We need the ring that turns a key's motion into equal travel of four chuck jaws. Heights are from the chuck's mounting face.

It turns on a fixed hub, 93.96 h6, in a 153 mm cavity whose floor is at 56. A fixed collar, 94.4 to 106 across, ends at 41.4 behind it. Two ten-tooth bevel pinions lie radially at height 27.5: module 3 at radius 75, pressure angle 30°, teeth from radius 54 to 74.5. The ratio is 5.

The jaws' teeth point backward, from 56.5 to 52. They are 3.8 thick at 8 mm pitch, with flanks of radius 100 (hollow) and 40 (round), and step out by 2 mm from slot to slot, anticlockwise from the front. Jaws must be picked up from outside and must not slip back under load.

The pinion's teeth push with 12.5 kN; each jaw grips with 9.25 kN. A test bar may run out 0.10. Volume: 3,000 a year.

Hard flanks over a tough core call for 20MnCr5: a forged ring, turned and milled, then case-hardened and ground on its bore, thrust faces and spiral.

The front carries one rib, 4 wide, in a spiral of 8 mm pitch. With a 3.8 tooth, that leaves 0.2 in each pitch. It makes 2.75 turns between radii of about 49 and 71, so both tooth flanks clear every turn. The lead angle is at most 1.5°, far below the friction angle, so the jaws can't drive it back. Each end tapers over about 7 mm to a round nose that finds the teeth.

The back has 50 bevel teeth with 0.75 root radii. Inside them a plain land, out to 108 across at height 41.5, meets the collar. The rib's crest is at 55.95, which gives 0.15 of float in all. The 94 H6 bore limits play on the hub to 0.084, and that play goes straight into run-out.

The part in FreeCAD (millimetres):

```python
"""Scroll."""

from math import asin, atan, cos, degrees, hypot, pi, radians, sin, tan

import FreeCAD as App
import Part
from FreeCAD import Vector

BREAK = 0.5
FILLET = 0.5
FLOAT = 0.15
BORE_D = 65
SLOT_ANGLES = (225, 315, 45, 135)  # of jaws 1 to 4
HUB_D = 94
FLOOR_Z = 56
MODULE, PINION_TEETH, SCROLL_TEETH = 3, 10, 50
PRESSURE_ANGLE, ADDENDUM, ROOT_R = 30, 0.9 * MODULE, 0.75  # steep and short, so that ten teeth have no undercut
THICKER, BACKLASH = 0.1, 0.3  # the pinion's teeth are thickened; their tips are 0.4 modules wide, the scroll's 0.3
PINION_Z = 27.5
PINION_PITCH_R, SCROLL_PITCH_R = MODULE * PINION_TEETH / 2, MODULE * SCROLL_TEETH / 2
JAW_AT = 15.5
PITCH = 8
FIRST_TOOTH = 6
TOOTH_W = 3.8
SCROLL_D, SCROLL_Z, SPIRAL_Z, SPIRAL_W = 149, 36.5, 51.5, 4
LAND_D, LAND_Z = 108, 41.5  # plain thrust face, sunk below the roots of the bevel teeth
SPIRAL_STEP, SPIRAL_FIRST, SPIRAL_LAST = 45, -2, 20  # the rib is a chain of tangent arcs, counted from jaw 1
LEAD_IN, NOSE_R = 12, 1  # each end of the rib tapers to a round nose, which picks up the jaws' teeth
SPIRAL_R = JAW_AT + FIRST_TOOTH + TOOTH_W / 2 + 3.5 * PITCH  # it passes between the fourth and fifth teeth of jaw 1
SPIRAL_TOP = FLOOR_Z - FLOAT / 3  # its crest runs on the cavity's floor


def radial(r, angle):
    return Vector(r * cos(radians(angle)), r * sin(radians(angle)), 0)


def turned(*points):
    """Revolves an outline in the XZ plane."""
    outline = [Vector(x, 0, z) for x, z in points]
    face = Part.Face(Part.makePolygon(outline + outline[:1]))
    return face.revolve(Vector(0, 0, 0), Vector(0, 0, 1), 360)


def spiral(k, offset=0):
    """Centre, radius and start angle of the spiral's arc number k, offset outward from the rib's middle."""
    growth, start = PITCH * SPIRAL_STEP / 360, SLOT_ANGLES[0] + k * SPIRAL_STEP
    centre = radial(growth / 2 / sin(radians(SPIRAL_STEP / 2)), start + SPIRAL_STEP / 2 + 90)
    return centre, SPIRAL_R + (k + 0.5) * growth + offset, start


def spiral_arc(k, offset):
    """Start, middle and end of the spiral's arc number k."""
    centre, radius, start = spiral(k, offset)
    return [centre + radial(radius, start + turn) for turn in (0, SPIRAL_STEP / 2, SPIRAL_STEP)]


def spiral_point(way):
    """Where the tapers of the rib's outer (1) or inner (-1) end would meet, and the angle at which they point."""
    centre, radius, start = spiral(SPIRAL_LAST - 1 if way > 0 else SPIRAL_FIRST)
    angle = start + SPIRAL_STEP * (way > 0)
    return centre + radial(radius, angle) + radial(LEAD_IN, angle + 90 * way), angle + 90 * way


def spiral_end(way, inner_end, outer_end):
    """Edges of the rib's outer (1) or inner (-1) end: two tapers and the round nose between them."""
    point, angle = spiral_point(way)
    taper = atan(SPIRAL_W / 2 / LEAD_IN)
    centre = point - radial(NOSE_R / sin(taper), angle)
    turn = way * (90 - degrees(taper))
    a, tip, b = [centre + radial(NOSE_R, angle + t) for t in (turn, 0, -turn)]
    return [
        Part.LineSegment(inner_end, a).toShape(),
        Part.Arc(a, tip, b).toShape(),
        Part.LineSegment(b, outer_end).toShape(),
    ]


def scroll_gap():
    """Slope of the line in which a tooth gap's flanks meet, and their half angle across it, in radians."""
    depth = (pi * MODULE / 2 + THICKER + BACKLASH) / 2 / tan(radians(PRESSURE_ANGLE))
    slope = atan(PINION_PITCH_R / SCROLL_PITCH_R) + atan(depth / hypot(PINION_PITCH_R, SCROLL_PITCH_R))
    return slope, asin(sin(radians(PRESSURE_ANGLE)) / cos(slope))


def scroll_tips():
    """The tip cone, from the flat at its inner end to the rim."""
    rise = (PINION_PITCH_R - ADDENDUM) / SCROLL_PITCH_R
    return ((SCROLL_Z - PINION_Z) / rise, SCROLL_Z), (SCROLL_D / 2, PINION_Z + SCROLL_D / 2 * rise)


bore, (slope, flank), deep = HUB_D / 2, scroll_gap(), 3 * MODULE
scroll = turned((0, LAND_Z), (LAND_D / 2, LAND_Z), (LAND_D / 2, SCROLL_Z), *scroll_tips(), (SCROLL_D / 2, SPIRAL_Z), (0, SPIRAL_Z))
land_edge = [e for e in scroll.Edges if abs(e.CenterOfMass.z - LAND_Z) < 1e-4 and abs(e.Length - pi * LAND_D) < 1e-3]
scroll = scroll.makeFillet(FILLET, land_edge)

# Spiral rib
inner, outer = [[spiral_arc(k, side * SPIRAL_W / 2) for k in range(SPIRAL_FIRST, SPIRAL_LAST)] for side in (-1, 1)]
edges = [Part.Arc(*points).toShape() for points in inner + outer]
edges += spiral_end(-1, inner[0][0], outer[0][0])
edges += spiral_end(1, inner[-1][2], outer[-1][2])
rib = Part.Face(Part.Wire(Part.sortEdges(edges)[0])).extrude(Vector(0, 0, SPIRAL_TOP - SPIRAL_Z))
rib.translate(Vector(0, 0, SPIRAL_Z))
scroll = scroll.fuse(rib)
# The rib's foot: all edges at this height but the rim
foot = [e for e in scroll.Edges if abs(e.CenterOfMass.z - SPIRAL_Z) < 1e-4 and e.Length < SCROLL_D]
scroll = scroll.makeFillet(FILLET, foot)

# Bore
scroll = scroll.cut(turned((0, LAND_Z), (bore + BREAK, LAND_Z), (bore, LAND_Z + BREAK), (bore, SPIRAL_TOP), (0, SPIRAL_TOP)))

# Bevel teeth: straight flanks that run to the apex, round roots
along, up = Vector(cos(slope), 0, sin(slope)), Vector(-sin(slope), 0, cos(slope))
origin = Vector(0, 0, PINION_Z) + along * (BORE_D / 2)
root_y = -ROOT_R / sin(flank)  # centre of the round root
left, a, top, b, right = [
    origin + Vector(0, x, 0) + up * y
    for x, y in (
        (-deep * tan(flank), -deep),
        (-ROOT_R * cos(flank), root_y + ROOT_R * sin(flank)),
        (0, root_y + ROOT_R),
        (ROOT_R * cos(flank), root_y + ROOT_R * sin(flank)),
        (deep * tan(flank), -deep),
    )
]
vee = Part.Wire([
    Part.LineSegment(left, a).toShape(),
    Part.Arc(a, top, b).toShape(),
    Part.LineSegment(b, right).toShape(),
    Part.LineSegment(right, left).toShape(),
])
gap = Part.Face(vee).extrude(along * SCROLL_PITCH_R)
scroll = scroll.cut([gap.rotated(Vector(0, 0, 0), Vector(0, 0, 1), i * 360 / SCROLL_TEETH) for i in range(SCROLL_TEETH)])

result = scroll
Part.show(result)
```
